- Carries a magnetic code ring on the end of a motor shaft, and the bearing that steadies a slow tube inside it.
- z = 0 is the top of the motor's rear bearing.
- Shaft end: Ø23.02, up to z = 4.5.
- Code ring: bore 27, outside 38, from z = 4 to 7, bonded. The reader's face is at z = 7.6.
- Tube bearing: outside 23, from z = 5 to 9.
- A circuit board lies at z = 10. A fixed plate with a Ø33.4 hole ends at z = 1.5.
- 3,030 rpm; only light radial load.
- Must come off again for repairs, without pulling on the code ring.
- 12,000 pieces a year.

Shaft end and tube bearing have nearly the same diameter, so one straight Ø23 bore serves both. It grips the Ø23.02 shaft with 0.02 mm of interference over 4.5 mm and lets the bearing slide in behind. One bore in one setting also keeps the two in line.

The sleeve is 9 mm long and Ø26.9 outside. That leaves 0.04 mm all round for the code ring's adhesive and a wall of just under 2 mm.

A thin rim, Ø37 × 1.2, stands under the code ring. It sets the ring's height, which gives 0.6 mm to the reader. A puller with thin jaws grips the rim from below, in the 1.3 mm above the fixed plate, so the pull never goes through magnet or glue.

Everything is round, so it is turned complete from 11SMnPb30, which cuts quickly and is strong enough for this load. It is blackened against rust.

The part in FreeCAD (millimetres):

```python
"""Large encoder hub. It carries the motor's code ring and the cable tube's bearing. A puller takes it off the shaft by its rim.
The brief's z = 0, the top of the rear bearing, is z = 28 here."""

import FreeCAD as App
import Part
from FreeCAD import Vector

GLUE = 0.04
COLLAR = 2
HUB_SEAT = 4.5
HUB_RIM = 1.2
PLATE_T = 3.5
PLATE_SPIGOT = 1.5
BOARD_SPACER = 12
ENCODER_T = 3
ENCODER_GAP = 0.6
READER = (5, 8, 2.4)

# A joint's sizes, with the stations along its axis that follow from them.
seam = -62.5
web = 4
gear_length = 34  # size 25 hat gear
bearing = (25, 37, 7)
stack, winding, coil_gap = 23, 4.5, 1.5
encoder_r = 19
tube_bearing = (17, 23, 4)
hub_r = 13.5

spline_z = seam + COLLAR
ledge_z = spline_z + gear_length
journal_r, bearing_w = bearing[0] / 2, bearing[2]
stack_z = ledge_z + web + coil_gap + winding
stack_top = stack_z + stack
brake_z = stack_top + winding + 2
rear_z = brake_z + 8
nose_r = journal_r - 0.5
tail_r = min(nose_r, tube_bearing[1] / 2)
hub_z = rear_z + bearing_w
tube_bearing_z = hub_z + HUB_SEAT + 0.5
deck_z = rear_z + PLATE_SPIGOT
plate_top = deck_z + PLATE_T
board_z = plate_top + BOARD_SPACER
motor_ring_z = board_z - READER[2] - ENCODER_GAP - ENCODER_T


def half_section(*corners):
    """An outline of radii and heights, to be revolved about z. A corner's third number chamfers it if negative."""
    points = []
    for i, corner in enumerate(corners):
        p = Vector(corner[0], 0, corner[1])
        if len(corner) > 2:
            for near in (corners[i - 1], corners[(i + 1) % len(corners)]):
                along = Vector(near[0], 0, near[1]) - p
                along.normalize()
                points.append(p + along * -corner[2])
        else:
            points.append(p)
    return Part.Face(Part.makePolygon(points + points[:1]))


seat, top, rim, step = tube_bearing[1] / 2, tube_bearing_z + tube_bearing[2], encoder_r - 0.5, hub_z + HUB_SEAT
bore = [(seat, step), (tail_r, step)] if seat > tail_r else []
profile = half_section((tail_r, hub_z, -0.3), (hub_r - GLUE, hub_z), (hub_r - GLUE, motor_ring_z - HUB_RIM), (rim, motor_ring_z - HUB_RIM),
                       (rim, motor_ring_z), (hub_r - GLUE, motor_ring_z), (hub_r - GLUE, top, -0.3), (seat, top, -0.3), *bore)
hub = profile.revolve(Vector(0, 0, 0), Vector(0, 0, 1), 360)

result = hub
Part.show(result)
```
